On one version of a gripper stem, the vacuum line arrives from the side and carries on to the next gripper. Design the piece on top of the rod that joins two opposite hoses to it.

Datum is the underside of your piece. The rod's end lies 1 mm below, with a fibre washer of 5.2 × 8 × 1 mm between. Its M5 port is 8 mm deep, and the first 1 mm is opened to 5.2 mm.

Each hose barb has an M5 stud 6 mm long and seals on the same kind of washer. Its thread runs to within 0.5 mm of its shoulder.

Your underside also ends the rod's downward stroke. It lands on a sleeve's top face, a ring from 9.7 to 10.8 mm across, pushed by a spring of about 2 N. Users take the piece off to fit the sleeve, so it must unscrew and reseal without adhesive, at 1 N m. Quantity: 5,000 a year.

Two opposite barbs want two parallel flats, and so does the user's spanner. The block is therefore turned from C360 hexagon bar, 12 mm across flats and 10 mm long, then nickel plated. Its underside is flat to 11.4 mm, enough to cover the sleeve's ring.

The M5 stud is 7 mm long: 1 mm in the washer and 6 mm in the rod. It has no neck to weaken it; the thread's run-out lies in the washer and the opened mouth of the port. With a 2 mm bore, about 11 mm² of brass is left. At 1 N m it carries about 1 / (0.2 × 0.005) = 1,000 N, or 90 MPa.

The M5 ports cross the hexagon at mid height. The barbs' studs reach 5 mm in from each flat, which leaves 2 mm between them, just the width of the air bore. The barbs can be tightened fully, because their threads end inside the 1 mm washers. The port mouths are countersunk to 5.2 mm, so that no burr lifts a washer.

The part in OpenSCAD (millimetres):

```openscad
// Cross block. Takes two barbs. It screws onto a washer on the rod's top, and comes off to pass the sleeve through a bracket. Origin in its seat.

$fn = 96;
eps = 0.01;

PORT_D = 5;
HEX_AF = 12;
WASHER_BORE = 5.2;
BREAK = 0.3;  // chamfer on edges
LEAD = 0.6;   // chamfer on thread ends
BLOCK_L = 10;
BLOCK_STUD_L = 7;  // an M5 stud without a neck, tightened to 1 N m
BLOCK_BORE = 2;

// Radius over the corners of a hexagon.
function corners(af) = af / 2 / cos(30);

// A hexagon whose corners are taken off at 30 degrees on both ends.
function hexagon_edge(af, z0, z1) =
    let (
        face_r = af / 2 - BREAK,
        outer_r = corners(af) + eps,
        rise = (outer_r - face_r) * tan(30)
    )
    [[face_r, z0], [outer_r, z0 + rise], [outer_r, z1 - rise], [face_r, z1]];

// A thread that hangs from a shoulder at height 0, without a relief: it runs out on its shank.
function stud_outline(d, length) =
    [[d / 2 - LEAD, -length], [d / 2, LEAD - length], [d / 2, 0]];

function block_outline() =
    concat(stud_outline(PORT_D, BLOCK_STUD_L), hexagon_edge(HEX_AF, 0, BLOCK_L));

// The solid with this outline, as turned from hexagon bar.
module turned(outline, af) {
    bottom = outline[0][1];
    top = outline[len(outline) - 1][1];
    intersection() {
        rotate_extrude()
            polygon(concat([[0, bottom]], outline, [[0, top]]));
        translate([0, 0, bottom - eps])
            cylinder(r = corners(af), h = top - bottom + 2 * eps, $fn = 6);
    }
}

// The hole between the two flats of a hexagon that take barbs, countersunk at both ends.
module ports(z) {
    translate([0, 0, z]) {
        rotate([90, 0, 0])
            cylinder(d = PORT_D, h = HEX_AF + 2 * eps, center = true);
        for (side = [-1, 1])
            rotate([-90 * side, 0, 0])
                translate([0, 0, HEX_AF / 2 - WASHER_BORE / 2])
                    cylinder(r1 = 0, r2 = WASHER_BORE / 2 + eps, h = WASHER_BORE / 2 + eps);
    }
}

difference() {
    turned(block_outline(), HEX_AF);
    translate([0, 0, -BLOCK_STUD_L - eps])
        cylinder(d = BLOCK_BORE, h = BLOCK_STUD_L + BLOCK_L / 2 + eps);
    ports(BLOCK_L / 2);
}
```
